- Job: hide a robot's forward depth camera behind a dark pane without blinding it.
- The camera works in infrared. Its flat front is 96 × 30 mm with 10 mm corner radii. Datum: the middle of that front.
- It has three lenses, each 11 mm across, at x = −28, 0 and 28.
- A glossy black cover stands just ahead, with an opening 90 wide that reaches 13 above the datum and about 16 below. People look straight into it from a metre away.
- Indoors, 5 to 40 °C, wiped with a damp cloth. The pane carries no load.
- One on each robot, 2,000 a year.

The pane must look black and still pass infrared, so it is smoked, infrared-clear acrylic. It is flat and has a plain outline, so it is laser-cut from sheet; a mould would add nothing.

It takes the full outline of the camera's front, with its 10 mm corners, and carries it 5 lower, to 20 below the datum: 96 × 35 in all. That reaches 3 mm past the cover's opening at each end and 2 above, so no edge shows there. Below, the opening ends about 1 lower than the camera's front, so a pane of only 96 × 30 would show its edge. The cover stands about 3 ahead of the pane there, so reaching 4 past the opening also hides the edge from eyes 45° above. The added strip hangs free below the camera and carries nothing. The outline also leaves a border outside the lenses for a thin bond, which keeps adhesive out of their view.

The camera's face backs the pane above the free strip and nothing presses on it, so 1 mm is thick enough. It has no holes or steps that could catch light.

The model, in FreeCAD:

```python
"""Camera window."""

import FreeCAD as App
import Part
from FreeCAD import Vector

POD_PANE = 1
DEPTH_CAMERA = (96, 30, 31)  # behind its dark pane
PANE_FOOT = -20  # below the camera, so that the cover hides the pane's lower edge

pane = Part.makeBox(
    DEPTH_CAMERA[0],
    DEPTH_CAMERA[1] / 2 - PANE_FOOT,
    POD_PANE,
    Vector(-DEPTH_CAMERA[0] / 2, PANE_FOOT, 0),
)
corners = [e for e in pane.Edges if e.BoundBox.ZLength > POD_PANE / 2]

result = pane.makeFillet(10, corners)
Part.show(result)
```
